- The rear cross wall and castor floor of a robot's welded chassis; 100 a year.
- Datum: x from the centre, y behind the wheel axis, z above the ground.
- Side plates: inner faces at x ±148. A shelf joins at x ±128, z 199.5. Ribs beside the castors meet the wall at x ±114.5.
- Wall's front face: y 85.
- Two castors: M10 stems at (±101, 182), seat at z 70. Their wheels trail the stems by 22. At worst they carry the whole 615 N.
- Deck rests at z 317. Tower bolts M8 at (±48, 66) pull with 500 N each.
- Battery, 180 x 114, slides out level through the wall, underside at z 151. Its strap screws on at x ±112, z 224.
- Anti-roll bar: levers pass the wall at x ±62, z 100. Their ends turn out to x ±106 and go in through the wall from behind. Bearing screws M5 at x ±33, y 126 and 154.
- A driver must reach down at x ±130, y 52.
- Battery leads cross at x 128, z 288.

Top flange, wall and floor are one Z-shaped fold of 3 mm S235, so the tower bolts and the castors share a single sheet. Laser and brake suit 100 a year, and the steel welds easily.

If the robot tips back on its rear castors, 615 N acts up to 116 mm behind the wall. That is 71 N m in the wall, where the bar's windows leave 184 mm of sheet: about 250 MPa, over its yield. So slots take the tenons of ribs that carry the floor.

Tenons on wall and floor plug into the side plates and set the castor seats level before welding. The battery window is 184 wide, 2 mm clear on each side and above, with its sill 0.5 under the pack. Two windows of 56 x 32 pass the bar's levers. The top flange stops at x ±110 to let the driver down. Strap and bar screw into clinch nuts, and the tower into weld nuts.

The model, in CadQuery:

```python
"""Chassis half. The rear half. The battery slides in through its wall, and its floor carries the anti-roll bar."""

import cadquery as cq

ALU = 1.9
PLATE = 3.04
HEAVY = 4.76
PLATE_R = 3.2
CLEAR = {3: 3.4, 4: 4.5, 5: 5.5, 6: 6.6, 8: 9, 10: 10.5}
CLINCH_HOLE, WELD_NUT_HOLE = {4: 5.4, 5: 6.4}, 10.5
HALF_WIDTH, SIDE_T = 158, 5
INNER_X = HALF_WIDTH - SIDE_T
DECK_Z = 322
NOSE_Y = 230
AXLE_Z = 100
CARRIAGE_H = 64
DROOP = 8
ROD_L = 150
LOWER_BUFFER_H = 12
PAN_TOP = AXLE_Z - CARRIAGE_H / 2 - DROOP - LOWER_BUFFER_H
SHELF_Z = PAN_TOP + ROD_L
BAR_Y = 140
BAR_BLOCK_X = 33
BAR_BLOCK_SCREWS = 28
BAR_WINDOW = (56, 32)
BAR_WINDOW_AT = (80, 102)
CASTOR_X = 101
REAR_CASTOR_Y = 182
CASTOR_H = 70
CHEEK_X = INNER_X - ALU - PLATE  # inner face
WALL_Y, WALL_TOP, WALL_FLANGE_Y, WALL_FLANGE_X = 85, DECK_Z - HEAVY, 52, 110
FLOOR_TOP = CASTOR_H + PLATE
FLOOR_SIDE_Y = 146
REAR_FLOOR_CORNER = (103, 225)
RIB_X = 114.5
TENON, TENON_L, TENON_PLAY, TENON_RELIEF = 20, 2.5, 0.2, 1.2  # the weldment's pieces plug together
SHELF_TENON_X, FLOOR_TENON_Y, WALL_TENON_ZS, RIB_TENON_Z = 128, 118, (130, 270), 60
GROMMET_HOLE = 20
BATTERY = (180, 270, 114)
BATTERY_Z = 151
BAY_PLAY = 2
BAY_SILL = 0.5
BAY_R = 3
BAY_HALF = BATTERY[0] / 2 + BAY_PLAY
PACK_LEAD_Z = 288
REAR_GROMMET_X = 128
STRAP_SCREW_X = 112
STRAP_SCREW_Z = 224
FOOT_BOLT = (48, 66)
SIDES = (1, -1)


def both(half):
    """A whole outline from its half at +x."""
    return [*half, *[(-x, y) for x, y in reversed(half)]]


BAR_SCREWS = [(s * BAR_BLOCK_X, BAR_Y + k * BAR_BLOCK_SCREWS / 2) for s in SIDES for k in SIDES]


def mortise(angle=0):
    """The slot for a tenon, lying along x, with a relief in each corner."""
    return (
        cq.Sketch()
        .rect(TENON + TENON_PLAY, PLATE + TENON_PLAY, angle=angle)
        .vertices()
        .circle(TENON_RELIEF / 2)
        .reset()
        .clean()
    )


def window(width, height, r):
    """A rectangular opening with round corners."""
    return cq.Sketch().rect(width, height).vertices().fillet(r).reset()


def near(y, z):
    """Selects the bend edge at this place in the section."""
    return cq.selectors.NearestToPointSelector((0, y, z))


under_top, reach = WALL_TOP - PLATE, CHEEK_X + TENON_L
wall_back = WALL_Y + PLATE

# bent sheet: flange, wall and floor
body = (
    cq.Workplane("YZ", origin=(-CHEEK_X, 0, 0))
    .polyline([
        (WALL_FLANGE_Y, under_top),
        (WALL_Y, under_top),
        (WALL_Y, CASTOR_H),
        (NOSE_Y, CASTOR_H),
        (NOSE_Y, FLOOR_TOP),
        (wall_back, FLOOR_TOP),
        (wall_back, WALL_TOP),
        (WALL_FLANGE_Y, WALL_TOP),
    ])
    .close()
    .extrude(2 * CHEEK_X)
)
body = body.edges(near(WALL_Y, under_top) + near(wall_back, FLOOR_TOP)).fillet(PLATE_R)
body = body.edges(near(wall_back, WALL_TOP) + near(WALL_Y, CASTOR_H)).fillet(PLATE_R + PLATE)

plan = (
    cq.Workplane("XY")
    .polyline(both([(CHEEK_X, 0), (CHEEK_X, FLOOR_SIDE_Y), REAR_FLOOR_CORNER]))
    .close()
    .extrude(DECK_Z)
)
body = body.intersect(plan)

# tenons in the side plates set the castor seats level
wall_tenons = (
    cq.Workplane("XZ", origin=(0, WALL_Y, 0))
    .pushPoints([(0, z) for z in WALL_TENON_ZS])
    .rect(2 * reach, TENON)
    .extrude(-PLATE)
)
floor_tenons = (
    cq.Workplane("XY", origin=(0, FLOOR_TENON_Y, CASTOR_H))
    .rect(2 * reach, TENON)
    .extrude(PLATE)
)
body = body.union(wall_tenons).union(floor_tenons)

# lets a driver down past the flange
driver_room = (
    cq.Workplane("XY", origin=(0, 0, under_top - PLATE_R - 1))
    .pushPoints([(s * CHEEK_X, 0) for s in SIDES])
    .rect(2 * (CHEEK_X - WALL_FLANGE_X), 2 * NOSE_Y)
    .extrude(10)
)
body = body.cut(driver_room)

# openings in the wall
bay_h = BAY_SILL + BATTERY[2] + BAY_PLAY
body = (
    body.copyWorkplane(cq.Workplane("XZ", origin=(0, WALL_Y, 0)))
    .pushPoints([(0, BATTERY_Z - BAY_SILL + bay_h / 2)])
    .placeSketch(window(2 * BAY_HALF, bay_h, BAY_R))
    .cutBlind(-PLATE)
    .pushPoints(both([BAR_WINDOW_AT]))  # cooling air enters here too
    .placeSketch(window(*BAR_WINDOW, 8))
    .cutBlind(-PLATE)
    .pushPoints([(REAR_GROMMET_X, PACK_LEAD_Z)])
    .circle(GROMMET_HOLE / 2)
    .cutBlind(-PLATE)
    .pushPoints(both([(STRAP_SCREW_X, STRAP_SCREW_Z)]))
    .circle(CLINCH_HOLE[5] / 2)
    .cutBlind(-PLATE)
    .pushPoints(both([(SHELF_TENON_X, SHELF_Z + PLATE / 2)]))
    .placeSketch(mortise())
    .cutBlind(-PLATE)
    .pushPoints(both([(RIB_X, FLOOR_TOP + RIB_TENON_Z)]))
    .placeSketch(mortise(90))
    .cutBlind(-PLATE)
)

# holes in the floor and the flange
result = (
    body.copyWorkplane(cq.Workplane("XY", origin=(0, 0, CASTOR_H)))
    .pushPoints([(s * CASTOR_X, REAR_CASTOR_Y) for s in SIDES])
    .circle(CLEAR[10] / 2)
    .cutBlind(PLATE)
    .pushPoints(BAR_SCREWS)
    .circle(CLINCH_HOLE[5] / 2)
    .cutBlind(PLATE)
    .copyWorkplane(cq.Workplane("XY", origin=(0, 0, under_top)))
    .pushPoints(both([FOOT_BOLT]))
    .circle(WELD_NUT_HOLE / 2)
    .cutBlind(PLATE)
)
```
